Each corner panel of a folding grain tank extension turns on two hinges. Each hinge is a 3/8 in bolt through two of these parts, which carry it from the frame.

The frame is a steel channel 90 mm high, 60 mm deep and 3 mm thick, open towards the tank, with 3 mm inside bend radii. Measure from its top inner edge:
- bolt axis: 29.3 mm inward, 21.7 mm down, parallel to the edge
- foot of the open panel: hangs from 4 to 16 mm inward, down to 30 mm below the edge; it comes no lower as the panel turns

Take 1 kN on one part, in any direction across the bolt. It lives outdoors among grain and dust. We need 3200 a year.

The bolt sits inside the frame's edge with the panel's foot in between, so the part has to reach under that foot. I use a flat plate of 5 mm S235, laser cut and welded into the channel: no bends, and the weld runs along the channel's walls.

The plate is 82.5 mm high in an 84 mm opening, which leaves 0.75 mm above and below for fit-up. Its back corners are cut 4 mm to clear the 3 mm bend radii. The neck leaves the channel 33 mm below the top, 3 mm under the foot, and rises to an eye of 12 mm radius with a 10.3 mm hole. Its front edge runs straight from the eye to the channel's lower lip, so the neck widens towards the weld.

At its narrowest the neck is 16.5 mm wide: 1000 N × 16 mm / (5 × 16.5² / 6) = 70 MPa, well inside S235. Two 9 mm holes sit in the body.

The model, in FreeCAD:

```python
"""Corner lug."""

from math import acos, atan2, cos, hypot, sin, sqrt

import FreeCAD as App
import Part
from FreeCAD import Vector

SHEET = 2
PLATE = 3
LUG_T = 5
BEND = 3
BOLT_HOLE = 9
FRAME_H, FRAME_W = 90, 60
JOINT_BOLTS = [(28, -24), (28, -66)]
FIT_UP = 0.75  # over and under each plate that is welded into the channel
SLOPE = 27
FOOT_DROP = 20
SLOPED = App.Rotation(Vector(1, 0, 0), SLOPE)  # the sheet's underside, y up the slope
EYE, EYE_HOLE = 12, 10.3  # for 3/8 in bolts
PIVOT_ON_SLOPE = (-36, SHEET - FOOT_DROP + EYE)
PIVOT = SLOPED.multVec(Vector(0, *PIVOT_ON_SLOPE))
LUG_THROAT = 33


def on_side(y, z):
    """A point on the side of the lug at -x."""
    return Vector(-LUG_T / 2, y, z)


def make_hole(y, z, diameter):
    """A cutter through the lug's thickness."""
    return Part.makeCylinder(diameter / 2, LUG_T + 2, Vector(-LUG_T / 2 - 1, y, z), Vector(1, 0, 0))


def make_end_plate():
    """Fills the channel; its back corners clear the bends."""
    width = FRAME_W - PLATE
    height = FRAME_H - 2 * (PLATE + FIT_UP)
    plate = Part.makeBox(LUG_T, width, height, on_side(0, -(FRAME_H + height) / 2))
    back_corners = [
        e for e in plate.Edges
        if e.BoundBox.YMin > width - 0.1 and e.BoundBox.XLength > LUG_T / 2
    ]
    plate = plate.makeChamfer(BEND + 1, back_corners)
    return plate.cut([make_hole(y, z, BOLT_HOLE) for y, z in JOINT_BOLTS])


def brow(toward):
    """Where a line from this point touches the front of the lug's eye."""
    _, y, z = PIVOT
    dy, dz = toward[0] - y, toward[1] - z
    angle = atan2(dz, dy) - acos(EYE / hypot(dy, dz))
    return (y + EYE * cos(angle), z + EYE * sin(angle))


toe = (0, PLATE + FIT_UP - FRAME_H)

_, y, z = PIVOT
front = on_side(*brow(toe))
throat_r = LUG_T / 2
throat_start = on_side(y + EYE + throat_r, -LUG_THROAT)
throat_mid = on_side(
    y + EYE + throat_r * (1 - sqrt(0.5)),
    -LUG_THROAT + throat_r * (1 - sqrt(0.5)),
)
throat_end = on_side(y + EYE, -LUG_THROAT + throat_r)
eye_back = on_side(y + EYE, z)

outline = Part.Wire([
    Part.LineSegment(front, on_side(*toe)).toShape(),
    Part.LineSegment(on_side(*toe), on_side(0, -LUG_THROAT)).toShape(),
    Part.LineSegment(on_side(0, -LUG_THROAT), throat_start).toShape(),
    Part.Arc(throat_start, throat_mid, throat_end).toShape(),
    Part.LineSegment(throat_end, eye_back).toShape(),
    Part.Arc(eye_back, on_side(y, z + EYE), front).toShape(),
])
lug = Part.Face(outline).extrude(Vector(LUG_T, 0, 0))
eye_hole = make_hole(y, z, EYE_HOLE)

result = make_end_plate().fuse(lug).cut(eye_hole).removeSplitter()
Part.show(result)
```
